In a bag gripper this plate lies on the bag while two rows of spikes swing in under it. Datum: the middle of its underside.

- Spike shafts run along Y at x ±205, 16 mm up. The spikes, 12.7 mm thick, end pointing inward and 22° down. At +x they stand at y −190, −120, −50, 20, 90 and 160, with a 9.5 mm thick lever at −155; at −x all signs of y change.
- Side cheeks: inner faces at y ±224.1, with M6 threads at x ±174, 24 mm up.
- Three stiffening ribs, 4.8 mm thick and 31 mm high, run along Y on top at x −120, 0 and 120.
- A vibrator stands on top, with M6 threads at (−94, −85) and (−26, −85).
- Load: up to 5.5 kN, spread over the bag.

It touches powder. 100 a year.

The spikes cross the plate's level close to its edges, so the slots can be open at the edge. A shut spike is fully below the plate at about x 148. Slots 50 mm deep from the edge at x 182 end at 132, which leaves room. At 17 mm wide they clear each spike by about 2 mm a side. There are seven along each edge, six for the spikes and one for the lever.

The plate is 3 mm sheet of 304, laser cut, deburred while flat and folded, so nothing needs paint next to the powder. Two 34 mm flanges stand up against the cheeks and take four M6 screws.

Spread over 448 × 364 mm, 5.5 kN is 0.034 MPa. The 60 mm overhang outside the outer ribs then bends with about 40 MPa. Two 6.6 mm holes hold the vibrator.

CAD program (build123d, mm):

```python
"""Pressure plate. It lies on the bag while the spikes swing up into its slots.

The origin is the middle of the underside, but the axes are turned: X here is the brief's Y, Y points up, and Z is the brief's X.
"""

from build123d import *

T3 = 3.04
T16 = 15.88
CLEAR = {3: 3.4, 4: 4.5, 5: 5.5, 6: 6.6, 8: 9, 10: 11, 12: 13.5, 16: 17.5}
BEND_R3 = 4
FRAME_D = 480
CHEEK_T = T16
CHEEK_IN = FRAME_D / 2 - CHEEK_T
SPIKES = 6
SPIKE_PITCH = 70
SPIKE_FIRST = -190
CRANK_Y = -155
PRESS_W = 364
PRESS_LIP = 34
PRESS_SLOT = (50, 17)
PRESS_SCREW = (174, 24)
VIBRATOR_AT, VIBRATOR_SPAN = (-60, -85), 68
X, Y, Z = Vector(1, 0, 0), Vector(0, 1, 0), Vector(0, 0, 1)
HANGING = (Align.CENTER, Align.CENTER, Align.MAX)


def at(x, y, z, up=Z, across=None):
    """A place whose Z points along up, and whose X points along across."""
    return Plane((x, y, z), across or (Y if abs(up.X) > 0.9 else X), up).location


def holes(places, d, depth):
    """Holes that go down from each place."""
    with Locations(*places):
        Cylinder(d / 2, depth, align=HANGING, mode=Mode.SUBTRACT)


def polygon(points):
    """A closed outline in the open sketch, whichever way round its points run."""
    turn = sum(a[0] * b[1] - a[1] * b[0] for a, b in zip(points, [*points[1:], points[0]]))
    Polygon(*(points if turn > 0 else points[::-1]), align=None)


def nearest(sketch, point):
    return sketch.vertices().sort_by_distance(Vector(point))[0]


def folded(line, t, r):
    """The section of a bent sheet: one face follows the line, the metal lies to its left, r is the inner radius."""
    near = [Vector(p) for p in line]
    lefts = [Z.cross((b - a).normalized()) for a, b in zip(near, near[1:])]
    far = [p + (a + b) * (t / (1 + a.dot(b))) for p, a, b in zip(near, [lefts[0], *lefts], [*lefts, lefts[-1]])]
    with BuildSketch() as section:
        polygon([(p.X, p.Y) for p in near + far[::-1]])
        for k in range(1, len(near) - 1):
            inner, outer = (far[k], near[k]) if lefts[k - 1].cross(lefts[k]).Z > 0 else (near[k], far[k])
            fillet(nearest(section, inner), r)
            fillet(nearest(section, outer), r + t)
    return section.sketch


SPIKE_ROW = [SPIKE_FIRST + SPIKE_PITCH * k for k in range(SPIKES)]
PRESSURE_PLATE = [(-CHEEK_IN, PRESS_LIP), (-CHEEK_IN, 0), (CHEEK_IN, 0), (CHEEK_IN, PRESS_LIP)], T3, BEND_R3

with BuildPart() as plate:
    extrude(folded(*PRESSURE_PLATE), PRESS_W / 2, both=True)
    with BuildSketch(Plane.XZ), Locations(*[(side * x, side * PRESS_W / 2) for side in (-1, 1) for x in (*SPIKE_ROW, CRANK_Y)]):
        SlotOverall(2 * PRESS_SLOT[0], PRESS_SLOT[1], rotation=90)
    extrude(amount=-T3, mode=Mode.SUBTRACT)
    holes([at(side * CHEEK_IN, PRESS_SCREW[1], end * PRESS_SCREW[0], X * side) for side in (-1, 1) for end in (-1, 1)], CLEAR[6], T3)
    holes([at(VIBRATOR_AT[1], T3, VIBRATOR_AT[0] + side * VIBRATOR_SPAN / 2, Y) for side in (-1, 1)], CLEAR[6], T3)

result = plate.part
```
